Where two cast links of a robot arm meet, a greased rubber lip keeps out dust and splashes. It needs a smooth track on the facing link, whose painted cast rim is too rough to run on.

- Rim: flat, Ø114 inside, Ø120 outside; the track must not stand proud of either.
- At some joints the rim has a notch 32 mm wide. The track must bridge it, and a cover's foam seal rests on its back there.
- The lip presses with about 0.1 N per millimetre of its length.
- The links' rims are 6 mm apart, and the rubber ring needs at least 4.5 mm of that.
- At three of the five places the links turn against each other, at up to 180°/s and within ±360°; at the other two they stand still.
- Five in each arm, 2,500 a year.

A flat ring, Ø114 to Ø120, bonded on the rim gives the lip an unbroken track and spares the castings a fine finishing cut. It is laser cut from 0.91 mm 5052-H32 sheet, which uses little of the gap.

The notch decides whether that is stiff enough. Over 32 mm, with both ends bonded, a strip 3 mm wide and 0.91 thick sags about 0.02 mm under the lip, and the soft lip follows that easily.

Bare aluminium would wear under rubber and grit, so the ring is hard anodised, black. Both edges of the running face are chamfered 0.2 mm, so that they don't cut the lip when the links are brought together. The back stays square, for the full width of glue.

The part in FreeCAD (millimetres):

```python
"""Large sliding ring."""

import FreeCAD as App
import Part
from FreeCAD import Vector

SLIDER_T = 0.91
SLIDER_EDGE = 0.2


class LARGE:
    """Base, shoulder and elbow joints."""
    radius = 60  # barrel
    mouth_d = 114  # the cartridge's seat


def sliding_ring(s):
    """Bonded on the next link's rim, flush with its mouth. It bridges the rim's notch, so the lip has an unbroken track, and the cap's gasket a face that stands still."""
    ring = Part.makeCylinder(s.radius, SLIDER_T).cut(
        Part.makeCylinder(s.mouth_d / 2, SLIDER_T + 2, Vector(0, 0, -1)))
    top_edges = [e for e in ring.Edges if e.CenterOfMass.z > SLIDER_T - 0.01]
    return ring.makeChamfer(SLIDER_EDGE, top_edges)


result = sliding_ring(LARGE)
Part.show(result)
```
